- Seals two live plug pins where they pass from a solenoid coil through the wall of a terminal box.
- Datum: the wall's outer face, midway between the pins.
- Pins: 2.5 mm, at 3.6 mm either side, pushed in from outside.
- Wall: a hole of 4.6 mm round each pin. Outside is a round-ended recess, 14.8 x 7.6 mm and 1.7 mm deep; 2.6 mm of wall remains behind it.
- Inside the box, the floor is 3.2 mm below the pins' axes as far as 6.7 mm in from the datum; there it steps up to 2 mm below them.
- The coil's flat face stops 0.3 mm from the wall.
- Hose-down to IP65, some oil. It must stay in the box when the coil is pulled off.
- Make 100,000 a year.

There are two leak paths: along the pins, and between coil and wall. One NBR moulding closes both.

The pad is 2.5 mm thick in a 1.7 mm recess, so it stands 0.8 mm proud and the coil squeezes it by 0.5 mm, or 20%. At 13.2 x 6 mm it has 0.8 mm free all round to spread into.

Each pin stretches a 2.25 mm bore, which has a flared mouth to guide it in. The stems are 4.8 mm in 4.6 mm holes, so they seal there too.

Behind the wall each stem ends in a 5.6 mm barb that holds the grommet when the pins are pulled out. The barb stands only 0.4 mm above the stem, so it can be pulled from the warm mould, and it clears the floor by 0.4 mm. Its tip is 5.8 mm in from the datum, 0.9 mm short of the floor's step.

The model, in build123d:

```python
"""Pin grommet. Its barbs keep it in the box's wall; its stems seal on the pins, and its pad on the coil.

The origin is midway between the pins on the recess's floor, 1.7 mm inside the wall's outer face; +X points out to the coil, and Z up.
"""

from build123d import *

PIN_Y = 3.6
GROMMET_W, GROMMET_T, GROMMET_BORE, GROMMET_STEM_D, GROMMET_STEM_L, BARB_D, BARB_L = 6, 2.5, 2.25, 4.8, 2.6, 5.6, 1.5


def turned(*profile):
    """A round piece about X, from its (x, radius) outline."""
    with BuildPart() as piece:
        with BuildSketch():
            Polygon(*profile, align=None)
        revolve(axis=Axis.X)
    return piece.part


stem, tip, bore = GROMMET_STEM_D / 2, -GROMMET_STEM_L - BARB_L, GROMMET_BORE / 2
with BuildPart() as grommet:
    with BuildSketch(Plane.YZ):
        SlotCenterToCenter(2 * PIN_Y, GROMMET_W)
    extrude(amount=GROMMET_T)
    with Locations((0, -PIN_Y), (0, PIN_Y)):
        add(turned((0, 0), (0, stem), (-GROMMET_STEM_L, stem), (-GROMMET_STEM_L, BARB_D / 2), (tip, stem - 0.4), (tip, 0)))
        add(turned((tip, 0), (tip, bore), (GROMMET_T - 0.6, bore), (GROMMET_T, bore + 0.3), (GROMMET_T, 0)), mode=Mode.SUBTRACT)

result = grommet.part
```
